- Carries one hinge pin of an oven door that lifts off upward. Upper and lower hinge use the same part.
- Datum: the flat mounting face, and the midpoint between two M6 screws, one above the other, 58 mm apart. Their washers are 12 mm in diameter.
- The pin is 6 mm thick and upright, its axis 51 mm out from the mounting face. It must stand firm, 18 mm deep, and be replaceable.
- A bronze washer, 12 mm in diameter, turns on the face round the pin, 19 mm above the datum.
- The shut door's edge stands 24 mm to the side of the pin's axis. The door swings 230°.
- The door weighs up to 60 N, with its centre 180 mm from the pins; the hinges act 277 mm apart. One block may carry all the weight.
- The air load on the door does not reach the hinges.
- Indoor use, beside a warm door. 800 a year.

The pin stands far out from a narrow mounting, so the block is a T: a neck 38 mm high and 16 mm wide, on a foot 76 mm high. The width leaves 16 mm to the shut door's edge.

The door's weight pulls each hinge sideways with 60 × 180 / 277 = 39 N. On a foot only 8 mm wide to each side this gives 39 × 51 / 8 / 2 = 124 N per screw, and the weight itself adds 60 × 51 / 58 = 53 N. The foot is 5 mm thick: 177 × 7 / (16 × 5² / 6) = 19 MPa where the R3 corner ends. That corner stops 1 mm short of the screw's washer.

The pin's seat is reamed, blind and 18 mm deep. In front of the pin 4 mm of steel remain, which hold an M4 set screw of that length, flush.

Mild steel is ample. The T is cut from plate; foot and thrust face are milled so that the pin stands square, then the block is enamelled.

The part in OpenSCAD (millimetres):

```openscad
// Hinge block. Its foot lies on z = 0, the pin stands along y.

$fn = 96;

M4 = 4;
REAM_STOCK = 0.2;
REAM_RUN_OUT = 0.6;
LEAD_IN = 0.3;
M6_CLEAR = 6.6;
PIN_OUT = 51;
BLOCK_W = 16;
BLOCK_H = 38;
BLOCK_OUT = 58;
BLOCK_FOOT = 76;
BLOCK_FOOT_T = 5;
BLOCK_PITCH = 58;
BLOCK_R = 3;
BLOCK_EDGE = 0.8;
BLOCK_HOLES = [for (k = [-1, 1]) [0, k * BLOCK_PITCH / 2]];
PIN_D = 6;
PIN_DEPTH = 18;
PIN_SCREW = 6;
eps = 0.01;


module bore(d, z0, z1, at = [[0, 0]]) {
    for (p = at)
        translate([p[0], p[1], z0 - eps])
            cylinder(d = d, h = z1 - z0 + 2 * eps);
}

// An upright outline from z0 to the top of the block, its top corners chamfered.
module upright(w, z0 = 0) {
    polygon([
        [-w / 2, z0],
        [w / 2, z0],
        [w / 2, BLOCK_OUT - BLOCK_EDGE],
        [w / 2 - BLOCK_EDGE, BLOCK_OUT],
        [-w / 2 + BLOCK_EDGE, BLOCK_OUT],
        [-w / 2, BLOCK_OUT - BLOCK_EDGE]
    ]);
}

// The block on its foot, seen along x, with fillets where they meet.
module side() {
    offset(r = -BLOCK_R) offset(delta = BLOCK_R) {
        translate([-BLOCK_FOOT / 2, 0])
            square([BLOCK_FOOT, BLOCK_FOOT_T]);
        upright(BLOCK_H);
    }
}

module body() {
    intersection() {
        rotate([90, 0, 90])
            linear_extrude(BLOCK_W + 2, center = true)
                side();
        rotate([90, 0, 0])
            linear_extrude(BLOCK_FOOT + 2, center = true)
                upright(BLOCK_W, -1);
    }
}

// A reamed hole from z = 0 up, that ends in the drill's point.
module reamed_hole(d, depth, point = 140) {
    drill = d - REAM_STOCK;
    end = depth + REAM_RUN_OUT;
    rotate_extrude()
        polygon([
            [0, -eps],
            [d / 2 + LEAD_IN, -eps],
            [d / 2 + LEAD_IN, 0],
            [d / 2, LEAD_IN],
            [d / 2, depth],
            [drill / 2, depth],
            [drill / 2, end],
            [0, end + drill / 2 / tan(point / 2)]
        ]);
}


difference() {
    body();
    bore(M6_CLEAR, 0, BLOCK_FOOT_T, BLOCK_HOLES);
    translate([0, BLOCK_H / 2, PIN_OUT])
        rotate([90, 0, 0])
            reamed_hole(PIN_D, PIN_DEPTH);
    bore(M4, PIN_OUT, BLOCK_OUT, [[0, BLOCK_H / 2 - PIN_SCREW]]);
}
```
